Loaded pallets roll from an elevator into a storage tower on lanes that lie on the rails. Where elevator and tower meet, both rails are cut at 45°, with a gap of 6 along the rail. This piece ends the lane there.

Datum: the middle of its square end.
- The square end butts against a lane strip 35 wide and 5 thick
- The rail's 45° cut crosses the lane 190 from the datum at one edge and 155 at the other
- Rollers: 52 diameter, 7.8 kN each, two arriving at a time
- The elevator may stop up to 2.5 too high or too low
- The pallet's drive can pull 4.3 kN
- 320 a year, and as many mirrored

The pulling force limits the slope. Two rollers climbing 8° ask 2 x 7.8 x tan 8° = 2.2 kN, about half of what the drive has.

The ramp is 30 long and falls from the full 5 to 0.8 at the tip of the longer edge. On the lane's middle line the 45° cut comes sooner, and 3.2 remain. The cut lets a roller stand on both lanes at once while it crosses, so it never drops into the gap.

Under a small, hard roller, ordinary structural steel would be rolled out at this edge. The piece is therefore 450 HB wear steel. It is laser-cut from 5 mm plate and the ramp is ground. It is stitch-welded along its edges with low-hydrogen wire, since the hard zone beside a weld can crack. The top stays unpainted.

The part in build123d (millimetres):

```python
"""Wear ramp. Origin: its square end. It ends a front (1) or back (-1) lane, and is welded like the strips. Two meet at each scarf:
a roller stands on both at once, and climbs a step of 2.5 at one in seven."""

import math
from build123d import *

def both(half):
    return (-half, half)


BRIDGE_X = (-1090, -880)
WEAR_STRIP, WEAR_T, WEAR_EDGE = (550, 35), 5, 20  # the rollers' hard lane; from the angle's heel, clear of its root radius
RAMP_ANGLE, RAMP_RUN, RAMP_LENGTH = 8, 30, BRIDGE_X[1] - BRIDGE_X[0] - WEAR_EDGE  # the piece of a lane that lies on a mitre
RIGHT = (1, 0, 0)
BACK = (0, 1, 0)
UP = (0, 0, 1)
CUT = Mode.SUBTRACT


def pull(sketch, axis, span, mode=Mode.ADD):
    low, high = sorted(span)
    plane, way = {"X": (Plane.YZ.offset(low), RIGHT), "Y": (Plane.XZ.offset(-low), BACK), "Z": (Plane.XY.offset(low), UP)}[axis]
    extrude(plane * sketch.sketch, amount=high - low, dir=way, mode=mode)


def prism(axis, corners, span, mode=Mode.ADD):
    with BuildSketch(mode=Mode.PRIVATE) as outline:
        Polygon(*corners, align=None)
    pull(outline, axis, span, mode)


def ramp_foot():
    return WEAR_T - RAMP_RUN * math.tan(math.radians(RAMP_ANGLE))


hand = 1

tip, width = -RAMP_LENGTH, WEAR_STRIP[1]
with BuildPart() as ramp:
    prism("Z", [(x, hand * side * width / 2) for x, side in ((0, -1), (0, 1), (tip + width, 1), (tip, -1))], (0, WEAR_T))
    prism("Y", [(tip, WEAR_T), (tip, ramp_foot()), (tip + RAMP_RUN, WEAR_T)], both(width), CUT)

result = ramp.part
```
